The swivelling drive unit of a pallet truck turns in a crossed roller bearing under a fixed plate, and this part connects the bearing's outer ring to that plate. Measured up from the bearing's lower face, the bearing is 15 mm high and the plate's underside is at 25. The ring is 120 mm outside, with eight M5 × 16 screws coming up through it on a 105 mm circle; 9.6 mm of each lies in the ring. The inner ring, 84.5 mm across, turns. With it turns the steering's stop peg, which reaches 45 mm from the axis and down to 24. The plate is 10 mm thick with an opening 94 mm wide, and takes four M8 × 25 screws from above and two 6 mm dowels, all on a 138 mm circle. The dowels sit opposite each other, each 25° anticlockwise from a screw, seen from above. The unit carries 5 kN, and its wheels push with up to 2.7 kN at the floor, 147 mm below the bearing. One per truck, 200 a year.

The part is a ring, 16 mm high. A recess 120 mm wide and 6 mm deep centres the bearing, and the 10 mm above it fills the distance to the plate. The bearing's screws find 6.4 mm of thread there. The bore is 94 mm, like the plate's opening, which keeps 4.75 mm clear of the turning inner ring and 2 mm clear of the peg.

The wheels' push tips the joint with the plate: 2.7 kN × 172 mm = 464 N·m. Spread over four screws on 138 mm, that adds about 3.4 kN to the most loaded, which an M8 holds. They engage 15 mm. An outside diameter of 154 mm leaves 4 mm of steel beyond their threads.

I turn it from S355 tube, so recess and seat come out true to each other. The holes are drilled in a jig. The two dowels bring the unit back to the same place after it has been out.

The model, in FreeCAD:

```python
"""Bearing housing. Its underside is z = 0, 9 mm above the bearing's lower face. SLEW_Z and BRIDGE_Z are heights above the floor."""

import math
import FreeCAD as App
import Part
from FreeCAD import Vector

DOWN = Vector(0, 0, -1)
UP = Vector(0, 0, 1)
LEAD_IN = 0.5


def polar(radius, angle, centre=(0, 0)):
    return (centre[0] + radius * math.cos(math.radians(angle)), centre[1] + radius * math.sin(math.radians(angle)))


def circle_of(diameter, count, first=0):
    return [polar(diameter / 2, first + k * 360 / count) for k in range(count)]


SLEW_Z = 147
SLEW = (55, 120, 15)
SLEW_OUTER_SCREWS = circle_of(105, 8, 22.5)
BRIDGE_Z = 172
HOUSING_D, HOUSING_T, HOUSING_BORE = 154, 16, 94
HOUSING_SCREWS, HOUSING_DOWELS = circle_of(138, 4, 45), circle_of(138, 2, 160)


def turned(*points):
    """A round piece, from the (diameter, z) or (diameter, z, chamfer) corners of its half section."""
    corners = [Vector(p[0] / 2, 0, p[1]) for p in points]
    outline = []
    for i, p in enumerate(points):
        corner = corners[i]
        if len(p) == 3:
            for neighbour in (corners[i - 1], corners[(i + 1) % len(corners)]):
                side = neighbour - corner
                outline.append(corner + side * (p[2] / side.Length))
        else:
            outline.append(corner)
    half = Part.Face(Part.makePolygon(outline + [outline[0]]))
    return half.revolve(Vector(0, 0, 0), UP, 360)


def pin_bore(at, d, depth):
    """Reamed right through, with a lead-in at both mouths."""
    r = d / 2 + LEAD_IN
    bore = Part.makeCylinder(d / 2, depth, at, DOWN)
    entry = Part.makeCone(r, 0, 2 * r / 2, at, DOWN) if False else Part.makeCone(r, 0, r, at, DOWN)
    end = Part.makeCone(r, 0, r, at + DOWN * depth, UP)
    return bore.multiFuse([entry, end])


def tapped(at, m, depth):
    """Threads are plain, at their major diameter."""
    return Part.makeCylinder(m / 2, depth, at, DOWN)


HOUSING_SEAT = SLEW_Z + SLEW[2] - (BRIDGE_Z - HOUSING_T)
HOUSING_HOLES = [*(tapped(Vector(x, y, HOUSING_T), 5, HOUSING_T - HOUSING_SEAT) for x, y in SLEW_OUTER_SCREWS),
                 *(tapped(Vector(x, y, HOUSING_T), 8, HOUSING_T) for x, y in HOUSING_SCREWS),
                 *(pin_bore(Vector(x, y, HOUSING_T), 6, HOUSING_T) for x, y in HOUSING_DOWELS)]

housing = turned((SLEW[1], 0, 0.8), (HOUSING_D, 0, 1), (HOUSING_D, HOUSING_T, 1), (HOUSING_BORE, HOUSING_T, 0.5), (HOUSING_BORE, HOUSING_SEAT), (SLEW[1], HOUSING_SEAT))
housing = housing.cut(HOUSING_HOLES)

result = housing
Part.show(result)
```
